A display figure rides on a transport trolley and is lifted off at every site, so the trolley needs four strong points that take its hold-down screws again and again. Each point sits beside a 38.1 mm square cross tube with a 2 mm wall: the screw's axis is vertical, 25 mm from the tube's side face, and the seat is level with the tube's top. An M12 x 25 screw comes down through a 2.5 mm washer and a 9.5 mm lug with a 14.5 mm hole; allow 500 N of upward pull per screw for knocks on the road, outdoor use, and 120 points a year.

The tube's 2 mm wall can't hold an M12 thread, so the thread gets its own block of plate, welded to the side of the tube. After washer and lug, 25 - 2.5 - 9.5 leaves 13 mm of screw. Plate of 12.7 mm uses nearly all of it and gives a little over one diameter of thread, which suits mild steel and a screw that is undone at every site.

The pad is 50 mm square with the hole in the middle, so its edge meets the tube when the screw is 25 mm out. Strength isn't the limit: 500 N x 25 mm over a section of 1,344 mm³ is 9 MPa.

S235 welds to the tube without trouble. The blank is laser-cut with 3 mm corners and a 10.2 mm hole, then tapped M12 right through so that water drains. The program draws the hole at the thread's full 12 mm, so the cutting file needs the smaller size. It is painted with the trolley, with the thread masked.

The part in CadQuery (millimetres):

```python
"""Trolley pad, about the screw's axis. The underside is at z = 0; the seat, level with the tube's top, is at z = 12.7."""

import cadquery as cq

HEAVY = 12.7
ANCHOR_PAD = 50
outline = (ANCHOR_PAD, ANCHOR_PAD)
thick = HEAVY
radius = 3
holes = [(0, 0, 12)]

flat = cq.Workplane("XY").rect(*outline).extrude(thick).edges("|Z").fillet(radius)
for x, y, d in holes:
    flat = flat.cut(cq.Workplane("XY").center(x, y).circle(d / 2).extrude(thick))

result = flat
```
